The underside of a small tunnel aircraft's body closes the gap between two flat sides, and carries about 1 N of equipment. From the wing root's leading edge, forward and up positive, the sides' inner faces are 52 mm apart back to -75 and 26 mm apart at -160, and their lower edges run through (101, -27), (101, -41), (60, -48), (-68, -48) and (-160, -30); tabs 2.6 mm thick stand at both edges from -59 to -50 and from -23 to -18, and one of 4 x 8 mm at -140, 10.5 mm to the right. A battery of 40 x 60 mm with its plugs, centred at 15, must come out downward by hand, and a 5 mm support stud hangs from a ball at (-24, -5), swings 2° to 22° aft and 17° sideways, and meets a 22 mm wide elbow 52 mm below the ball; two are needed a year.

Foam board 4 mm thick is light and stiff enough for 1 N, and a laser cuts every opening in one set-up. The paper is then peeled off the inner face at the bends, and the strip is rolled to them, of 15 mm radius at the nose and 140 and 90 mm further back. With that paper on, the board would crease at the nose, where a turn of 80° makes the inner face 5.6 mm shorter than the outer.

- **Stud port:** 42 x 38 mm, centred at -41. With the stud 22° aft, the elbow's rear rim comes to about -54, only some 1 mm below the skin, so the port reaches back to -60. At 2° the stud clears the front edge by about 1 mm.
- **Battery opening:** 44 x 64 mm, with a notch 16 mm wide at its front edge, where a fingertip hooks the door.
- **Notches:** each tab has 0.1 mm of play on a face, so the tabs place the equipment while the glue sets.

The openings leave a bridge of 5 mm between them and rims of 4 to 5 mm, less at the notches. These are weak until the sides are glued on, so the strip needs care in handling.

The model, in FreeCAD:

```python
"""Belly."""

import math

import FreeCAD as App
import Part
from FreeCAD import Vector

ROOT_X = 30
GLUE_GAP = 0.2
FOOT_SCREW_X = 10.5
FOOT_TAB = (4, 8)
FOOT_TAB_Y = -140
FOAM, TAPER_Y, TAPER_R, BODY_END, END_HALF = 4, -75, 60, -160, 17
NOSE_TIP = (101, -27, 0)
BELLY = [NOSE_TIP, (101, -41, 15), (60, -48, 140), (-68, -48, 90), (BODY_END, -30, 0)]
FLANK = [(ROOT_X, 110, 0), (ROOT_X, TAPER_Y, TAPER_R), (END_HALF, BODY_END, 0)]  # in plan
DOOR_SIZE, DOOR_Y, DOOR_R, DOOR_NOTCH = (44, 64), 15, 3, (16, 12)  # the battery comes out with this door in the belly
BELLY_PORT, BELLY_PORT_Y = (42, 38), -41  # clear of the stud and the elbow all round
FLOOR_Z = BELLY[2][1] + FOAM
TAB_T = 2.6
BULKHEAD_TAB_Y = (-59, -50)
TRAY_TAB_Y = (-23, -18)


def outline(corners):
    """A face through corners (u, v) or (u, v, radius)."""
    points = [Vector(c[0], c[1], 0) for c in corners]
    turns = []
    for i, corner in enumerate(corners):
        p = points[i]
        radius = corner[2] if len(corner) > 2 else 0
        if radius:
            a = (points[i - 1] - p).normalize()
            b = (points[(i + 1) % len(points)] - p).normalize()
            angle = a.getAngle(b) / 2
            reach = radius / math.tan(angle)
            middle = p + (a + b).normalize() * (radius / math.sin(angle) - radius)
            turns.append((p + a * reach, middle, p + b * reach))
        else:
            turns.append((p, None, p))
    edges = []
    for i, (start, middle, end) in enumerate(turns):
        edges.append(Part.LineSegment(turns[i - 1][2], start).toShape())
        if middle is not None:
            edges.append(Part.Arc(start, middle, end).toShape())
    return Part.Face(Part.Wire(edges))


def rounded_rectangle(width, length, radius, y):
    return outline([(u * width / 2, y + v * length / 2, radius) for u, v in ((1, 1), (-1, 1), (-1, -1), (1, -1))])


def prism(face, low, high):
    return face.translated(Vector(0, 0, low)).extrude(Vector(0, 0, high - low))


def inner_corners(corners, inset):
    """The corners of a bent strip's inner face; the strip turns clockwise."""
    points = [Vector(u, v, 0) for u, v, _ in corners]
    directions = [(b - a).normalize() for a, b in zip(points, points[1:])]
    normals = [Vector(d.y, -d.x, 0) for d in directions]
    moved = [p + (a + b) * (inset / (1 + a.dot(b))) for p, a, b in zip(points, normals[:1] + normals, normals + normals[-1:])]
    return [(p.x, p.y, max(r - inset, 0)) for p, (_, _, r) in zip(moved, corners)]


def strip(corners, thickness):
    return outline(corners + inner_corners(corners, thickness)[::-1])


half = ROOT_X - FOAM
# drawn in XY, then turned so that x, y, z become y, z, x
belly = prism(strip(BELLY, FOAM), -half, half).rotated(Vector(0, 0, 0), Vector(1, 1, 1), 120)

low, high = FLOOR_Z - FOAM, FLOOR_Z + 1
cuts = [
    prism(rounded_rectangle(*BELLY_PORT, 11, BELLY_PORT_Y), low, high),  # port for the tunnel pivot
    prism(rounded_rectangle(*DOOR_SIZE, DOOR_R, DOOR_Y), low, high),
]

# a fingertip hooks the door here
notch_y = DOOR_Y + DOOR_SIZE[1] / 2
notch_r = DOOR_NOTCH[0] / 2
straight = DOOR_NOTCH[1] - notch_r
a = Vector(notch_r, notch_y - straight, 0)
b = Vector(notch_r, notch_y + straight, 0)
c = Vector(-notch_r, notch_y + straight, 0)
d = Vector(-notch_r, notch_y - straight, 0)
notch = Part.Wire([
    Part.LineSegment(a, b).toShape(),
    Part.Arc(b, Vector(0, notch_y + DOOR_NOTCH[1], 0), c).toShape(),
    Part.LineSegment(c, d).toShape(),
    Part.Arc(d, Vector(0, notch_y - DOOR_NOTCH[1], 0), a).toShape(),
])
cuts.append(prism(Part.Face(notch), low, high))

for rear, front in (BULKHEAD_TAB_Y, TRAY_TAB_Y):  # notches place the bulkhead and the tray
    width, length = 2 * TAB_T + GLUE_GAP, front - rear + GLUE_GAP
    for side in (1, -1):
        corner = Vector(side * half - width / 2, (rear + front - length) / 2, low)
        cuts.append(Part.makeBox(width, length, high - low, corner))

# the foot's tab goes square through the sloping rear floor
rear_slope = math.atan2(BELLY[4][1] - BELLY[3][1], BELLY[3][0] - BODY_END)
foot_z = BELLY[3][1] + (BELLY[3][0] - FOOT_TAB_Y) * math.tan(rear_slope) + FOAM / math.cos(rear_slope)
width, length, height = FOOT_TAB[0] + GLUE_GAP, FOOT_TAB[1] + GLUE_GAP, 3 * FOAM
foot_slot = Part.makeBox(width, length, height, Vector(-width / 2, -length / 2, -height / 2))
foot_slot = foot_slot.rotated(Vector(0, 0, 0), Vector(1, 0, 0), -math.degrees(rear_slope))
cuts.append(foot_slot.translated(Vector(FOOT_SCREW_X, FOOT_TAB_Y, foot_z)))

for tool in cuts:
    belly = belly.cut(tool)

flank = inner_corners(FLANK, FOAM)
plan = outline(flank + [(flank[-1][0] - 1.5, BODY_END - 9), (1.5 - flank[-1][0], BODY_END - 9)] + [(-x, y, r) for x, y, r in flank[::-1]])
belly = belly.common(prism(plan, -60, 0))

result = belly.removeSplitter()
Part.show(result)
```
